The upper skin of a delivery robot covers its welded hull and sheds rain. Forty a year. Datum: x to the tail from midway between the axles, y from the middle, heights from the ground.

- Hull: 260 mm wide, x -473 to 467, top flanges at 358.5 mm.
- Threads in the flanges at y ±115: M4 at x -443, -384, 394 and 452; M5 at x -345, -220, 5, 230 and 350.
- Threads in the hull's sides: M4 at x -50 and 103, height 116 mm.
- Two cargo rails, 40 mm wide, stand over the flanges and press down with 1.5 kN.
- Emergency buttons for 16 mm holes at x 125, y ±160, facing up and outward.
- A 163 mm wide hatch, x -378 to -66, with M4 screws at x -330, -220 and -110, y ±76.
- Sockets at x -412: 21 mm round at y -26, 13 x 21 mm at y 25. M3 screws hold them in press-in nuts: four around the round one, 11.5 mm from its middle in x and in y, and two for the other, at x -422, y 37.5 and x -402, y 12.5.
- Two ribbed plastic corners sit under the skin at the tail. Each takes four 2.9 mm tapping screws: from above at x 450, y ±140, x 443, y ±146 and x 421, y ±176, and from the side at x 429, height 255 mm.
- Rear tyres begin at y ±232.

The rails stand right over the hull's flanges, so the skin is only clamped between them and can be thin: 1.5 mm steel. At 40 a year a press tool can't pay, so the shape is made of flat facets, laser-cut and folded in one piece. The laser leaves sharp edges, and the shoulder's free edge runs only 38 mm from the middle of a stop button, where a hand strikes. So the outline, the windows and the hatch opening, every edge that a hand can meet, are broken by 0.2 to 0.5 mm on both faces before the skin is folded and painted. The holes for the press-in nuts stay sharp, because the nuts grip in the metal at their edges.

The flat top ends at y ±129. From there the shoulders fall at 40 degrees, which sheds water and turns the stop buttons up and outward. They reach y ±208, 24 mm short of the rear tyres. Skirts fold back from the shoulders to the hull's sides and are screwed there, which props the shoulders' outer edges behind the stop buttons.

The hatch opening is 280 x 135 mm with 8 mm corners, which leaves a border for the hatch's seal and its six press-in nuts. Windows in shoulders and skirts break up the large facets.

The model, in build123d:

```python
"""Deck."""

from functools import cache
from math import cos, radians, sin, tan
from build123d import *

X, Y, Z = Vector(1, 0, 0), Vector(0, 1, 0), Vector(0, 0, 1)
O = (0, 0, 0)
CUT = Mode.SUBTRACT
CLEAR = {2.5: 2.9, 3: 3.4, 4: 4.5, 5: 5.5, 6: 6.6, 8: 9, 10: 10.2}
CLINCH_HOLE = {3: 4.2, 4: 5.4, 5: 6.4}
EDGE_BREAK = (0.2, 0.5)  # on cut edges that a hand meets, least and most; not drawn, and not on clinch holes


def grid(us, vs):
    return [(u, v) for u in us for v in vs]


def about(middle, half):
    return middle - half, middle + half


def both(half):
    return -half, half


HULL_Y = 130
HULL_T = 2
SKIN_T = 1.5
FLOOR_Z, DECK_Z, TAIL_X, NOSE_X = 105, 360, 465, -473
FLOOR_TOP = FLOOR_Z + HULL_T
TAIL_FACE = TAIL_X + HULL_T
DECK_Y, SHOULDER = 129, 40
SHOULDER_EDGE = [(187, 186), (76, 192), (15, 169), (-166, 158), (-263, 172), (NOSE_X - 1, 147)]
SHOULDER_WINDOW = [(-238, 139), (-276, 152), (-287, 154), (-355, 144), (-348, 139)]
SKIRT_CREASE, SKIRT_FOOT = [(422, 194), (177, 208)], (185, 163)
SKIRT_WINDOW = [(117, 191), (22, 156), (102, 167)]
SKIRT_SCREWS = grid((103, -50), [116])
DECK_SCREWS = grid((452, -443), both(115))
CORNER_SCREWS, CORNER_SKIRT_SCREW = [(450, 140), (443, 146), (421, 176)], (429, 255)
STOP_X = 125
STOP_Y = 160
HATCH_X, HATCH_Y, HATCH_SCREWS = (-378, -66), 81.5, grid((-330, -220, -110), both(76))
HATCH_OPENING = (HATCH_X[0] + 14, HATCH_X[1] - 18), both(HATCH_Y - 14)
ROUND_SOCKET, SERIAL_SOCKET = (-412, -26), (-412, 25)
ROUND_SCREWS, SERIAL_SCREWS = grid(both(11.5), both(11.5)), [(-10, 12.5), (10, -12.5)]
RAIL_X = 5
RAIL_L = 760
RAIL_Y = 115
RAIL_SCREWS = (-350, -225, 0, 225, 345)
RAIL_CAP_SCREW = 9
RAIL_CAP_SCREWS = grid(about(RAIL_X, RAIL_L / 2 + RAIL_CAP_SCREW), both(RAIL_Y))


def frame(origin, z_dir=Z, x_dir=None):
    z_dir = Vector(z_dir).normalized()
    hint = Vector(x_dir) if x_dir is not None else X if abs(z_dir.X) < 0.9 else Y
    return Plane(origin, hint - z_dir * hint.dot(z_dir), z_dir)


def plan(z=0):
    """Sketch plane in x and y."""
    return Plane.XY.offset(z)


def side_view(y=0):
    """Sketch plane in x and z; it faces left."""
    return Plane.XZ.offset(-y)


def mirrored(half):
    """A whole outline from the half with positive u."""
    return half + [(-u, *rest) for u, *rest in reversed(half) if u]


def outline(plane, corners, r=0):
    """A polygon sketch; r rounds every corner, a third number one corner."""
    points = [c[:2] for c in corners]
    area = sum(a[0] * b[1] - a[1] * b[0] for a, b in zip(points, points[1:] + points[:1]))
    with BuildSketch(plane) as sketch:
        Polygon(*(points if area > 0 else points[::-1]), align=None)
        if r:
            fillet(sketch.vertices(), r)
        for u, v, radius in (c for c in corners if len(c) == 3):
            fillet(sketch.vertices().sort_by_distance((u, v, 0))[0], radius)
    return sketch.sketch


def pad(plane, corners, depth, r=0, mode=Mode.ADD):
    extrude(outline(plane, corners, r), depth, dir=plane.z_dir, mode=mode)


def slab(plane, us, vs, depth, r=0, mode=Mode.ADD):
    pad(plane, [(us[0], vs[0]), (us[1], vs[0]), (us[1], vs[1]), (us[0], vs[1])], depth, r, mode)


def bosses(plane, points, d, depth, mode=Mode.ADD):
    with BuildSketch(plane) as sketch:
        with Locations(*points):
            Circle(d / 2)
    extrude(sketch.sketch, depth, dir=plane.z_dir, mode=mode)


def holes(plane, points, d, depth):
    bosses(plane, points, d, depth, CUT)


def fold(t, r, out, base, *flanges):
    """Sheet metal of thickness t and inside radius r. The base is a polygon with its metal on the side away from out.
    Each flange is a polygon whose first edge lies on an edge of an earlier one; it gets a bend and two reliefs there."""
    relief = max(t, 1.5)
    rings = [[Vector(p) for p in ring] for ring in (base, *flanges)]
    faces = [Face(Wire.make_polygon(ring)) for ring in rings]
    whole, bends = list(faces), []
    normals = [faces[0].normal_at() * (1 if faces[0].normal_at().dot(out) > 0 else -1)]
    for k in range(1, len(rings)):
        a, b = rings[k][:2]
        along, middle = (b - a).normalized(), (a + b) / 2
        parent = min(range(k), key=lambda i: whole[i].distance_to(middle))
        inward = {}
        for i in (parent, k):
            way = whole[i].normal_at().cross(along)
            inward[i] = way if whole[i].is_inside(middle + way * 0.2, 0.001) else -way
        angle = (-inward[parent]).get_angle(inward[k])
        hinge = (-inward[parent]).cross(inward[k]).normalized()
        normal = normals[parent]
        normals.append(normal.rotate(Axis(O, hinge), angle))
        radius = -(r + t) if inward[k].dot(normal) < 0 else r
        setback = abs(radius) * tan(radians(angle / 2))
        low, high = 0, (b - a).length
        for i, way in inward.items():
            p, q = a - along * relief, b + along * relief
            strip = Face(Wire.make_polygon([p - way * relief, q - way * relief, q + way * setback, p + way * setback]))
            faces[i] = max(faces[i].cut(strip).faces(), key=lambda face: face.area)
            rim = [v.center() - a for v in faces[i].vertices()]
            ends = [v.dot(along) for v in rim if abs(v.dot(way) - setback) < 0.001]
            low, high = max(low, min(ends)), min(high, max(ends))
        p, q = (a + along * s + inward[parent] * setback for s in (low, high))
        section = Face(Wire.make_polygon([p, q, q - normal * t, p - normal * t]))
        bends.append((section, Axis(p + normal * radius, hinge), angle))
    for face, normal in zip(faces, normals):
        extrude(face, t, dir=-normal)
    for section, axis, angle in bends:
        revolve(section, axis, angle)


def facet(a, b, c):
    """The plane through three corners on the right side, facing outward."""
    normal = (Vector(b) - Vector(a)).cross(Vector(c) - Vector(a))
    return frame(a, normal if normal.Y > 0 else -normal)


def on(plane, x, z):
    """The point of a facet that a side view has at x, z."""
    n, p = plane.z_dir, plane.origin
    return Vector(x, p.Y - (n.X * (x - p.X) + n.Z * (z - p.Z)) / n.Y, z)


def under(plane, x, y):
    """The point of a facet that a plan has at x, y."""
    n, p = plane.z_dir, plane.origin
    return Vector(x, y, p.Z - (n.X * (x - p.X) + n.Y * (y - p.Y)) / n.Z)


def handed(point, side):
    x, y, z = point
    return Vector(x, side * y, z)


def local(plane, points):
    return [tuple(plane.to_local_coords(p))[:2] for p in points]


def window(plane, points, side=1, r=1):
    """Cuts a window square through a facet of the skin."""
    plane = frame(handed(plane.origin, side), handed(plane.z_dir, side)).offset(0.5)
    pad(plane, local(plane, [handed(p, side) for p in points]), -SKIN_T - 1, r, CUT)


SHOULDER_FACE = frame((0, DECK_Y, DECK_Z), (0, sin(radians(SHOULDER)), cos(radians(SHOULDER))))
SKIN_Y = HULL_Y + SKIN_T


def shoulder(points):
    return [under(SHOULDER_FACE, x, y) for x, y in points]


def on_shoulder(x, y, side):
    return frame(handed(under(SHOULDER_FACE, x, y), side), handed(SHOULDER_FACE.z_dir, side))


SKIRT_FACE = facet(*shoulder(SKIRT_CREASE), (SKIRT_FOOT[0], SKIN_Y, SKIRT_FOOT[1]))


def corner_screws(side):
    """Seats of the screws that hold a ribbed corner."""
    skirt = frame(handed(on(SKIRT_FACE, *CORNER_SKIRT_SCREW), side), handed(SKIRT_FACE.z_dir, side))
    return [on_shoulder(x, y, side) for x, y in CORNER_SCREWS] + [skirt]


@cache
def make_deck():
    nose = NOSE_X - 1
    top = mirrored([(DECK_Y, TAIL_FACE), (DECK_Y, nose), (68, nose), (56, nose + 10)])
    crease = shoulder(SKIRT_CREASE)
    foot = [under(SKIRT_FACE, x, SKIN_Y) for x in (SKIRT_FOOT[0], -66)]
    rings = [shoulder([(nose, DECK_Y), (TAIL_FACE, DECK_Y)] + SKIRT_CREASE + SHOULDER_EDGE),
             [*crease, on(SKIRT_FACE, 141, 234), on(SKIRT_FACE, -62, 133), foot[1], foot[0], on(SKIRT_FACE, 258, 228), on(SKIRT_FACE, 452, 228)],
             [*foot, (-84, SKIN_Y, FLOOR_TOP), (160, SKIN_Y, FLOOR_TOP)]]
    face = plan(DECK_Z)
    with BuildPart() as piece:
        fold(SKIN_T, SKIN_T, Z, [(x, y, DECK_Z) for y, x in top], *[[handed(p, side) for p in ring] for side in both(1) for ring in rings])
        for side in both(1):
            window(SHOULDER_FACE, shoulder(SHOULDER_WINDOW), side)
            window(SKIRT_FACE, [on(SKIRT_FACE, x, z) for x, z in SKIRT_WINDOW], side, 0.8)
            holes(on_shoulder(STOP_X, STOP_Y, side).offset(1), [(0, 0)], 16.3, -4)
            for seat in corner_screws(side):
                holes(seat.offset(1), [(0, 0)], CLEAR[3], -4)
        holes(side_view(SKIN_Y), SKIRT_SCREWS, CLEAR[4], 2 * SKIN_Y)
        slab(face, *HATCH_OPENING, -SKIN_T, 8, CUT)
        holes(face, HATCH_SCREWS, CLINCH_HOLE[4], -SKIN_T)
        holes(face, DECK_SCREWS + RAIL_CAP_SCREWS, CLEAR[4], -SKIN_T)
        holes(face, grid([RAIL_X + x for x in RAIL_SCREWS], both(RAIL_Y)), CLEAR[5], -SKIN_T)
        holes(face, [ROUND_SOCKET], 21, -SKIN_T)
        slab(face, about(SERIAL_SOCKET[0], 6.5), about(SERIAL_SOCKET[1], 10.5), -SKIN_T, 2, CUT)
        for (x, y), screws in ((ROUND_SOCKET, ROUND_SCREWS), (SERIAL_SOCKET, SERIAL_SCREWS)):
            holes(face, [(x + u, y + v) for u, v in screws], CLINCH_HOLE[3], -SKIN_T)
    return piece.part


result = make_deck()
```
